Inside a sealed underwater lamp, this piece gathers the light of one 7 mm square LED into a forward beam. Heights are in millimetres above the LED board's face, on the lamp's axis.
- Housing: bore 20, open from the board to the glass. The piece is glued into it.
- Glass: its back may come down to 5.2 under pressure and must never touch this piece.
- Centring ring round the LED: flange 12.4 across and 0.6 high, then a 10.9 mm spigot up to 1.2. The piece sits on that flange.
- The board is 19.6 across, is glued to the housing's floor and carries live copper outside the ring.

The air inside is dry, and the LED is dimmed once its board reaches 60 °C. There is no load but its own weight and handling. Quantity: 8,000 yearly.

Only 4.6 mm lies between the ring's flange and the glass at its lowest. The reflector takes 4.3 mm of it, which keeps 0.3 mm free under the glass.

In that height a straight cone does the work. It opens from the 11 mm throat to 18.3 mm at the front, at about 45° to the axis. The throat is cylindrical for its first 0.6 mm and fits over the ring's spigot, which centres it on the LED within 0.1 mm. The outer edge is 19.9 mm across and locates in the 20 mm bore. Glue round that edge holds the piece down on the flange; loose, it could slide on to the glass. The board can lie 0.2 mm off centre in the bore, and the fits of LED, spigot and outer edge give way by only 0.15 mm together. So the reflector goes in before the board's glue sets, and draws the LED to the middle.

It is turned from aluminium 6061-T6 and the cone is polished, so there is no plated film to peel near a warm LED. The back is turned conical too. It touches the ring only at the throat and rises away from the live copper.

The model, in build123d:

```python
"""Reflector. z runs along the beam, and the LED board's face is at z = -12.8."""

from build123d import *

LAMP_FACE = -7.6
LAMP_BORE = 20
LAMP_FLOOR = -13.6
LED_BOARD_T = 0.8
CENTRING_T = 0.6
REFLECTOR_THROAT = 11
REFLECTOR_GAP = 0.3


def turned(*corners):
    """A solid of revolution about z from (radius, z) corners."""
    with BuildPart() as part:
        with BuildSketch(Plane.XZ):
            with BuildLine():
                Polyline(*corners, close=True)
            make_face()
        revolve(axis=Axis.Z)
    return part.part


def reflector_outline():
    low, top, r = LAMP_FLOOR + LED_BOARD_T + CENTRING_T, LAMP_FACE - REFLECTOR_GAP, LAMP_BORE / 2 - 0.05
    return [(REFLECTOR_THROAT / 2, low), (REFLECTOR_THROAT / 2 + 0.8, low), (r, top - 1.3), (r, top), (r - 0.8, top), (REFLECTOR_THROAT / 2, low + 0.6)]


result = turned(*reflector_outline())
```
